Folding two-blade propellers lift a 90 kg spraying drone. Design the blade for the rotors that turn clockwise seen from above.

- Pivot: a fixed 12 mm steel sleeve, parallel to the shaft and 40 mm from it. The root lies between flat washers of 26 mm, with 9 mm between them, and swings by hand for transport. A disc spring above the upper washer presses them onto the root with 540 N.
- Neighbouring shafts are 1,048 mm apart, and blade tips must stay 40 mm clear of each other.
- Lift per blade: 80 N in hover at about 2,500 rpm, and 133 N at 3,200 rpm.
- Pull outward at 3,200 rpm: about 2.9 kN.
- Rain, spray, grit and sun; blades get broken and must be cheap to replace.
- 3,000 a year, all of equal weight.

The tip clearance allows a radius of just over 500 mm. I use 500, so the blade reaches 460 mm from its pivot. Moulding in glass-filled nylon gives cheap blades of repeatable weight. The tool parts along the twisted leading and trailing edges.

Seen from above, the blade is widest, 79 mm, at 100 mm from the pivot, with 20 degrees of pitch. It tapers to 13 mm and 7 degrees at the tip, where the air arrives fastest. Thickness falls from 5.8 to 1.8 mm.

The root is solid: an eye of 37 mm and 5.9 mm thick, with a 9 mm boss that fills the gap between the washers. Beside the 12.2 mm bore about 170 mm2 remain, so 2.9 kN gives 17 MPa.

Lift also bends the root, but the outward pull straightens the blade. I estimate 38 MPa in all at full thrust. Fatigue in wet nylon has to be tested. A flat on the eye's end takes the gate, so the thick root packs first.

CAD program (CadQuery, mm):

```python
"""Propeller blade CW."""

import math
import cadquery as cq

BOTH = (1, -1)
BLADE_PIVOT = 40
BLADE_ROOT = 9
BLADE_WASHER, BLADE_SPRING = (26, 12.2, 1), 1.1  # the disc spring, 1.6 high when free, presses with 540 N: 0.4 N m of friction
BLADE_GAP = BLADE_ROOT + 3 * BLADE_WASHER[2] + BLADE_SPRING
PROP_D = 1000
BLADE_EYE_R = 18.5
BLADE_SLEEVE = (12, 8.1, BLADE_GAP)
BLADE_EYE_T, BLADE_BOSS_R = 5.9, 10  # the root is solid: 28 MPa in hover and 38 at full thrust
BLADE = [(6, 16.5, -16.5, 5.4, 0), (24, 17, -19, 5.8, 0), (60, 24, -36, 5.4, 15), (100, 29, -50, 4.8, 20), (160, 28, -47, 4.5, 17),
         (260, 24, -38, 4, 12), (360, 18, -29, 3.3, 9.5), (430, 12, -20, 2.6, 7.5), (PROP_D / 2 - BLADE_PIVOT, 2, -11, 1.8, 7)]


def aerofoil(x, lead, trail, thick, pitch):
    """A cambered section at x, with its leading edge toward +y."""
    chord, slope = lead - trail, math.tan(math.radians(pitch))
    shape = [(0, 0), (0.04, 0.42), (0.14, 0.82), (0.32, 1), (0.55, 0.86), (0.78, 0.54), (0.92, 0.32), (1, 0.2)]  # share of the chord, of the thickness
    if not pitch:  # at the root it fills out to a flat bar
        shape = [(c, bar) for (c, _), bar in zip(shape, (0, 0.66, 0.95, 1, 1, 0.98, 0.82, 0.45))]
    camber = 0.055 * chord * min(pitch / 10, 1)
    upper, lower = [[(lead - c * chord, (lead - c * chord) * slope + 4 * camber * c * (1 - c) + s * t * thick / 2) for c, t in shape] for s in BOTH]
    knots = list(range(len(shape)))
    return (
        cq.Workplane("YZ", origin=(x, 0, 0))
        .spline(upper, parameters=knots)
        .lineTo(*lower[-1])
        .spline(lower[::-1], parameters=knots)
        .wire()
        .val()
    )


def blade_wing():
    root, wing = [cq.Solid.makeLoft([aerofoil(*station) for station in stations]) for stations in (BLADE[:2], BLADE[1:])]
    return cq.Workplane(obj=root).union(cq.Workplane(obj=wing))


def blade_eye():
    lower, upper = [[(0, s * BLADE_ROOT / 2), (BLADE_BOSS_R - 0.8, s * BLADE_ROOT / 2), (BLADE_BOSS_R, s * BLADE_EYE_T / 2), (BLADE_EYE_R - 0.15, s * BLADE_EYE_T / 2)] for s in BOTH[::-1]]
    eye = (
        cq.Workplane("XZ")
        .polyline([*lower, (BLADE_EYE_R, 0.3), *reversed(upper)])
        .close()
        .revolve(360, (0, 0), (0, 1))
    )
    # flat for the gate, which packs the solid root
    flat, reach = 0.3 - BLADE_EYE_R, 5
    gate = (
        cq.Workplane("XZ")
        .polyline([(flat, 0.3), (flat + 0.012 * reach, 0.3 + reach), (flat - 2, 0.3 + reach),
                   (flat - 2, 0.3 - reach), (flat + 0.012 * reach, 0.3 - reach)])
        .close()
        .extrude(BLADE_EYE_R, both=True)
    )
    return eye.cut(gate)


def make_propeller_blade_ccw():
    bore = cq.Workplane("XY").circle(BLADE_SLEEVE[0] / 2 + 0.1).extrude(BLADE_ROOT / 2, both=True)
    return blade_wing().union(blade_eye()).cut(bore)


def make_propeller_blade_cw():
    return make_propeller_blade_ccw().mirror("XZ")


result = make_propeller_blade_cw()
```
